A guided air cylinder carries its tooling on two parallel shafts, 4,000 a year. Lengths start at the shaft's front end.

The front end stands in a 12 H7 plate seat, 2 mm deep. An M6 screw enters it by 10.1 mm and is tightened to 5 N m; the shaft must be held meanwhile. Two 12 mm plain bushes, 15 mm long and 63.5 mm between centres, guide it over 50 mm of stroke. When retracted, a wiper touches it from 8.5 mm on.

At the rear, a stop slides on from the end and clamps anywhere along the shaft; at full stroke it covers 141 to 158.5 mm. Each shaft takes 55.5 N across, 75.5 mm ahead of the front bush's centre at full reach. It may bend 0.1 mm there. Paper dust is about.

The bushes fix the diameter at 12 mm, so I check the bending first: 55.5 × 75.5² × 139 / (3 × 205,000 × 1,001) = 0.07 mm, within 0.1 mm. The stress at the front bush is 55.5 × 75.5 / 167 = 25 MPa.

Against wear I use hardened shafting, ground to 11.95 mm, hard chromed and baked. With about 0.01 mm of chrome a side it runs with 0.03 mm of play in the bushes.

The first 2.2 mm stays round to fill the plate's seat. Flats 10 mm apart follow for 5 mm, for a spanner or jaws while the screw is tightened. They end at 7.2 mm, so they never reach the wiper. The M6 thread is 12 mm deep.

The shaft is 160.5 mm long, 2 mm more than the stop needs. A 0.6 mm chamfer at the rear leads it into the bushes.

The part in CadQuery (millimetres):

```python
"""Guide shaft."""

import math
import cadquery as cq

EDGE, BREAK = 0.3, 0.2  # lead-in, edge break
PILOT_DEPTH = 2  # the shafts stand in bored 12 H7 seats, which locate the plate and its dowel holes
SHAFT_D, SHAFT_L, SHAFT_CHAMFER = 12, 160.5, 0.6
RUN_FIT = 0.05  # off the shaft's diameter, before 0.01 of chrome a side
M6 = 6
M6_DRILL = 5
END_THREAD = 12
END_DRILLED = 15
FLAT_AT, FLAT_L, FLAT_DEPTH = PILOT_DEPTH + BREAK, 5, 1  # flats for a 10 mm spanner or jaws, behind the round end that stands in the plate


def point_of(d):
    """Length of a 118 degree drill's point."""
    return d / 2 / math.tan(math.radians(59))


# M6 at its major diameter, countersunk, with the drilled hole and its point beyond
hole = (
    cq.Workplane("XZ")
    .polyline([
        (0, 0),
        (M6 / 2 + EDGE, 0),
        (M6 / 2, EDGE),
        (M6 / 2, END_THREAD),
        (M6_DRILL / 2, END_THREAD),
        (M6_DRILL / 2, END_DRILLED),
        (0, END_DRILLED + point_of(M6_DRILL)),
    ])
    .close()
    .revolve(360, (0, 0), (0, 1))
)

# What the two flats take off the rod
flats = (
    cq.Workplane("XY", origin=(0, 0, FLAT_AT))
    .pushPoints([(0, SHAFT_D / 2), (0, -SHAFT_D / 2)])
    .rect(2 * SHAFT_D, 2 * FLAT_DEPTH)
    .extrude(FLAT_L)
)

shaft = (
    cq.Workplane("XY")
    .circle((SHAFT_D - RUN_FIT) / 2)
    .extrude(SHAFT_L)
    .faces(">Z").edges().chamfer(SHAFT_CHAMFER)
    .faces("<Z").edges().chamfer(EDGE)
    .cut(hole)
    .cut(flats)
)

result = shaft
```
